The sloped control panel of a vehicle's ABS hood, 4 mm thick, needs props that carry a 1,000 N footstep down to a steel shelf. Taking x from the vehicle's middle and z from the floor, the panel's underside falls outward at 15 degrees and is at z = 294 where x = 655, while the shelf's top is flat at z = 216, with an opening that takes 20 x 5 mm from under one prop in eight; a display fills the room inside x = 650, the hood closes in beyond x = 720, and round switch nuts of 29 mm stand 28 mm to one side of a prop's middle plane. The hood must lift off and sits on screws of its own, and 480 props are needed a year.

Each prop is a plain four-sided plate, routed from 10 mm ABS, which bonds well to an ABS hood. It must not go on a laser, which melts and chars ABS this thick and draws hydrogen cyanide from it. With 480 a year, a part with no second operation pays off.

It runs from x = 655 to 715, 60 mm long, between display and hood end. The upper edge slopes at 15° and lies flat on the panel for the glue. The foot is level at z = 217, so the plate is about 77 mm high at one end and 61 mm at the other.

That leaves 1 mm over the shelf. The hood can settle on its screws, and the prop only touches down under a foot. Then 1,000 N on 60 x 10 mm is 1.7 MPa, or 2.0 MPa on the 500 mm² left beside the shelf's opening, and a plate this short will not buckle. Its thickness leaves 8.5 mm to the nearest switch nut, enough to turn it.

The model, in CadQuery:

```python
"""Hood rib. Fills the height between panel and shelf; x is the vehicle's, negative outward (x = 655 is -655 here), and y its height."""

import math
import cadquery as cq

WALL_T = 4
SHELF_Z = 212
HOOD_TOP = 326
RIDGE_X = 552
SLOPE = 15
HOOD_T = 4
RIB_T = 10
RIB_GAP = 1
RIB_X = (655, 715)

lean, foot = math.radians(SLOPE), SHELF_Z + WALL_T + RIB_GAP
top = [(-x, HOOD_TOP - HOOD_T / math.cos(lean) - (x - RIDGE_X) * math.tan(lean)) for x in RIB_X]
rib = cq.Workplane("XY").polyline(top + [(x, foot) for x, _ in top[::-1]]).close().extrude(RIB_T)

result = rib
```
